Design the tread for the driven wheels of an indoor transport robot, 300 a year.

The wheel's iron hub has a rim 180 mm in diameter and 60 mm wide, with 1 mm chamfers. The axle is 100 mm above the floor. Each wheel carries up to 2.3 kN, and its motor can put 129 N m into it for short times. Speed is up to 1.6 m/s on smooth, dry concrete, with steps of 5 mm. The robot also turns on the spot, which scrubs the tread sideways.

The tread must grip, leave the floor unmarked, and never creep on the hub.

The axle height and the rim leave 10 mm for the tread. Polyurethane of about 92 Shore A carries the load in that thickness, grips concrete and resists scrubbing better than soft rubber.

A ring pressed on could creep under torque, so I mould the tread directly onto the blasted and primed hub. The bond is loaded mainly above the spot where the tread meets the floor, not all round the rim: 129 N m at 90 mm radius is 1.4 kN, and over a patch about 20 mm long and 52 mm wide, or 1,040 mm², that is 1.4 MPa. Polyurethane moulded onto blasted and primed iron holds several times as much.

The tread is 58 mm wide. It stops 1 mm short of each side of the hub, where the rim's chamfer begins, so the bond has no thin lip that could start to peel. The outer edges have 3 mm chamfers, which keep steps and scrubbing from tearing them. That leaves 52 mm flat on the floor.

The mould parts at the middle of the tread.

The model, in CadQuery:

```python
"""Tyre."""

import cadquery as cq

WHEEL_D = 200
WHEEL_W = 60
TYRE_T = 10

RIM_D = WHEEL_D - 2 * TYRE_T


def make_tyre():
    return (
        cq.Workplane("XY", origin=(0, 0, 1))
        .circle(WHEEL_D / 2)
        .extrude(WHEEL_W - 2)
        .edges("%CIRCLE")
        .chamfer(3)
        .faces(">Z")
        .workplane(origin=(0, 0, 0))
        .hole(RIM_D)
    )


result = make_tyre()
```
